A camera weighing under half a kilo hangs on a printer's carriage by this one piece. The carriage clamp has a flat floor and takes a male dovetail 33 mm wide at that floor and for the first 1 mm out from it, then with 45° flanks, to 5.5 mm of depth in all. It needs at least 75 mm of length to grip, and has room for 95 mm. Nothing may stand out past the floor.

On the other side is the camera's flat pad. Measured from the middle of the grip, the pad has M2.5 threads, 6.3 mm deep, at (±37.3, ±10), and two 3 mm dowels at (±37.3, 0) that stand 3 mm out of it. The load is 30 N across the dovetail, acting up to 110 mm from the middle. Cameras are exchanged by sliding them off. The air carries flux and alcohol mist. We fit 1,500 a year.

The flanks must be true to the dowel holes, because together they place the camera. I mill the plate from 6061 flat bar and cut flanks and holes from one zero. It stays bare, so no coating alters the fit.

It is 85.5 × 33 × 5.5 mm. A 45° cut of 4.5 mm along each side forms the flanks and leaves a 1 mm land, not a knife edge. The pad side is then 24 mm wide.

The middle 44 mm of the clamp side is relieved by 0.4 mm, so the plate bears toward its ends and cannot rock on a high middle. Two cross grooves, 4 × 1.4 mm, lie outside the relief. Screw heads sink into 3 mm counterbores, clear of the clamp's floor.

The dowel holes are blind and reamed to 3.02 mm, a slide fit. The worse dowel carries 30 × 110 / 74.6 + 15 = 59 N, about 8 MPa in shear.

CAD program (build123d, mm):

```python
"""Dovetail plate."""

from build123d import *

DOWEL_D, DOWEL_FIT, UNDER_REAM = 3, 0.02, (0.2, 0.6)  # ISO 2338 dowel, its play in this plate, and how much the drill is thinner than the dowel and goes deeper than the reamer
CLEAR = {1.8: 2, 2: 2.2, 2.5: 2.7, 3: 3.2}
DOVE_L = 85.5
DOVE_W = 33
DOVE_T = 5.5
DOVE_LAND = 1
SLOT_X, SLOT_W, SLOT_DEPTH, RELIEF_L, RELIEF_DEPTH = 32.3, 4, 1.4, 44, 0.4
DOVE_HOLES = [(x, y) for x in (-37.3, 37.3) for y in (-10, 10)]
CBORE_D = 5
CBORE_DEPTH = 3
DOVE_PINS, DOVE_PIN_L, DOVE_PIN_ROOM = [(x, 0) for x, _ in DOVE_HOLES[::2]], 6, 0.3
UP, DOWN = (Align.CENTER, Align.CENTER, Align.MIN), (Align.CENTER, Align.CENTER, Align.MAX)
CUT = Mode.SUBTRACT


def reamed(d, depth):
    """A blind reamed hole and its drill, down from z = 0."""
    with BuildPart() as hole:
        Cylinder(d / 2, depth, align=DOWN)
        Cylinder((DOWEL_D - UNDER_REAM[0]) / 2, depth + UNDER_REAM[1], align=DOWN)
    return hole.part


with BuildPart() as p:
    Box(DOVE_L, DOVE_W, DOVE_T, align=UP)
    chamfer(p.edges().filter_by(Axis.X).group_by(Axis.Z)[-1], DOVE_T - DOVE_LAND)
    Box(RELIEF_L, DOVE_W, RELIEF_DEPTH, align=UP, mode=CUT)
    with GridLocations(2 * SLOT_X, 0, 2, 1):
        Box(SLOT_W, DOVE_W, SLOT_DEPTH, align=UP, mode=CUT)
    with Locations(*[Location((x, y, 0), (180, 0, 0)) for x, y in DOVE_HOLES]):
        CounterBoreHole(CLEAR[2.5] / 2, CBORE_D / 2, CBORE_DEPTH)
    with Locations(*[(x, y, DOVE_T) for x, y in DOVE_PINS]):
        add(reamed(DOWEL_D + DOWEL_FIT, DOVE_PIN_L / 2 + DOVE_PIN_ROOM), mode=CUT)

result = p.part
```
